Each tank in a floor robot is filled or rinsed through a neck in the outer shell. This collar seals the neck, takes its cap and keeps spills out of the machine. Sizes are from the edge of the opening, 196 × 120 mm with round ends, and from the neck's top face. The neck's wall is 4 mm thick, give or take 0.8, and reaches 7 outward. Round it the shell has a kerb from 10 to 12.2 outward, whose top is 6 above the neck. The neck may stand 3.9 high or low, and 4 off centre. The cap's flange lies on the collar; from there its plug goes 15 deep, tapering from 5 to 5.3 inside the opening, and it should lift out with about 10 N. In one tank a basket's 2 mm rim, 5.8 inside the opening, rests 16 below the top. Water, detergent and daily handling; 2,000 collars a year.

Rubber can take up what the tank's moulding gets wrong, so one EPDM collar does all three jobs. Lip and ledge close off a pocket that two plates can't let go, so the collar is pressed round a loose core and stretched off it.

It sits in the opening with 0.5 mm of squeeze, and a 2 mm flange lies on the neck. Below, the barb is a ramp and not a step, so it grips any wall from 3.2 to 4.8 mm.

From the flange a thin flap rises like a funnel and lies over the shell's kerb, with 0.3 mm of press. It reaches nearly 8 mm past the kerb, twice the 4 mm that the neck can be off centre. A spill therefore runs into the tank, or onto the shell outside the kerb. The flap is 1.2 mm thick over the kerb and at most 1.5 mm in the funnel, so on a low tank it simply bends up.

Inside, a thin lip reaches about 0.4 mm into the plug's path. It seals, yet lets go easily; the 10 N is to be tested. A ledge 16 mm down carries the basket's rim.

The model, in OpenSCAD:

```openscad
/* Tank seal. Pressed into the neck, with its flange on z = 0. Its barb is a ramp, which grips a wall of 3.2 to 4.8. Its flap rises as a funnel and lies over the shell's kerb,
so a spill runs either into the tank or onto the shell's top outside the kerb. On a low tank the flap bends up; on a high one it still roofs the kerb.
The cap bends its thin lip by about 0.4, and should lift out with about 10 N. */

$fn = 192;

TOP_Z = 727;
TANK_WALL = 4;
NECK = [196, 120];
NECK_TOP = 724;
NECK_RIM = 7;
NECK_PLAY = 3;
HATCH = NECK_RIM + NECK_PLAY;
HATCH_WALL = 2.2;
HATCH_KERB = 3;  // each socket's wall runs on above the shell's top as a kerb
ARC_STEPS = 16;

// The points of a corner at b, between a and c, rounded by r.
function corner(a, b, c, r) =
    r == 0 ? [[b[0], b[1]]] :
    let (
        back = [b[0] - a[0], b[1] - a[1]],
        on = [c[0] - b[0], c[1] - b[1]],
        along = back / norm(back),
        turn = atan2(cross(back, on), back * on),
        side = sign(turn),
        start = [b[0], b[1]] - along * r * tan(abs(turn) / 2),
        middle = start + side * r * [-along[1], along[0]],
        from = atan2(start[1] - middle[1], start[0] - middle[0])
    )
    [for (k = [0 : ARC_STEPS]) let (t = from + turn * k / ARC_STEPS) middle + r * [cos(t), sin(t)]];

// A closed outline through corners [u, v, radius].
function rounded(corners) =
    let (n = len(corners))
    [for (k = [0 : n - 1])
        each corner(corners[(k + n - 1) % n], corners[k], corners[(k + 1) % n],
                    len(corners[k]) > 2 ? corners[k][2] : 0)];

// Carries a section of [distance outside the opening, z] round a tank's opening.
module round_the_neck(section) {
    half = (NECK[0] - NECK[1]) / 2;
    outline = rounded(section);
    for (turn = [0, 180])
        rotate(turn) {
            rotate([90, 0, 90])
                linear_extrude(height = 2 * half, center = true)
                    translate([NECK[1] / 2, 0]) polygon(outline);
            translate([half, 0, 0])
                rotate(-90)
                    rotate_extrude(angle = 180)
                        translate([NECK[1] / 2, 0]) polygon(outline);
        }
}

SEAL_FLANGE = 3.5;
SEAL_SQUEEZE = 0.5;
SEAL_BORE = -2.2;
SEAL_LIP = -5.6;
SEAL_LEDGE = -9;
SEAL_T = 2;
LEDGE_DEPTH = 16;
WALL_SCATTER = 0.8;  // how far the tank's wall may be off
FLAP_T = 1.2;
FLAP_PRESS = 0.3;
FLAP_OVERHANG = 8;  // the flap reaches past the shell's kerb by twice the 4 that a neck can stand off centre
FLAP_DROOP = 2.5;
FLAP_Z = TOP_Z + HATCH_KERB - FLAP_PRESS - NECK_TOP;
FLAP_EAVE = HATCH + HATCH_WALL - 0.2;
SEAL_FLAP = [[HATCH, FLAP_Z], [FLAP_EAVE, FLAP_Z], [FLAP_EAVE + FLAP_OVERHANG, FLAP_Z - FLAP_DROOP]];  // its underside, over the kerb and out to its edge

fit = SEAL_SQUEEZE;
thin = WALL_SCATTER - TANK_WALL;
thick = -WALL_SCATTER - TANK_WALL;
flap = [
    each SEAL_FLAP,
    for (k = [2, 1]) SEAL_FLAP[k] + [0, FLAP_T],
    [HATCH - FLAP_T / 2, FLAP_Z + FLAP_T]
];

round_the_neck([
    [fit, 0], [SEAL_FLANGE, 0],
    each flap,
    [SEAL_FLANGE, SEAL_T, 1], [SEAL_BORE, SEAL_T, 1],
    [SEAL_BORE, -2], [SEAL_LIP, -6], [SEAL_LIP, -7],
    [SEAL_BORE - 0.8, -4.4], [SEAL_BORE, -4.4],
    [SEAL_BORE, -LEDGE_DEPTH], [SEAL_LEDGE, -LEDGE_DEPTH],
    [SEAL_LEDGE, -LEDGE_DEPTH - SEAL_T], [fit, -LEDGE_DEPTH - SEAL_T, 2],
    [fit, thick - 3], [fit + 1, thick - 0.2], [fit, thin]
]);
```
